At each end of a small air cylinder's 15 mm stroke the piston, 21 mm long, needs a soft stop; one design serves both ends, so 600 are needed a year. From the cylinder's floor, which is 12 mm across, the rod gland's flat underside is at 38 mm, with a 6 mm rod through it, and 2 mm air ports open in the side wall at 3 and 34 mm; the piston's lower end is a ring of 8.1 to 10.4 mm diameter round an open well, and its upper end a 10.4 mm face round the rod. A head of 2 kg arrives at 50 mm/s and is then held with up to 52 N below and 56 N above, and air at 0.5 MPa must be able to start the piston from either stop.

The space left at each end is (38 - 21 - 15) / 2 = 1 mm, so the stop is a flat 1 mm ring. It is laser cut from polyurethane sheet, which needs no mould at 600 a year, and glued to the floor or the gland.

- **Bore, 7 mm:** it clears the rod by 0.5 mm a side.
- **Outside, 11 mm:** it backs the piston's ends out to their 10.4 mm edge and stays at least 0.5 mm off the cylinder's wall.
- **Pressure:** the lower stop is touched over about 31 mm², so it bears 52 / 31 = 1.7 MPa.
- **Slot, 2 mm:** it cuts the ring through on one side and lets air onto the middle of the seated piston. Without it, the air at the lower stop would first push only on the rim outside 10.4 mm: 28 mm² × 0.5 MPa = 14 N, instead of 57 N on the full bore.

The part in CadQuery (millimetres):

```python
"""Bumper."""

import cadquery as cq

BORE = 12  # the cylinder's; a slot cutter of this length reaches past the ring
BUMPER, BUMPER_GAP = (7, 11, 1), 2


def make_ring(inner, outer, height):
    return cq.Workplane("XY").circle(outer / 2).circle(inner / 2).extrude(height)


bumper = make_ring(*BUMPER).cut(
    cq.Workplane("XY").box(BORE, BUMPER_GAP, BUMPER[2], centered=(False, True, False))
)  # lets the air onto the middle of the seated piston

result = bumper
```
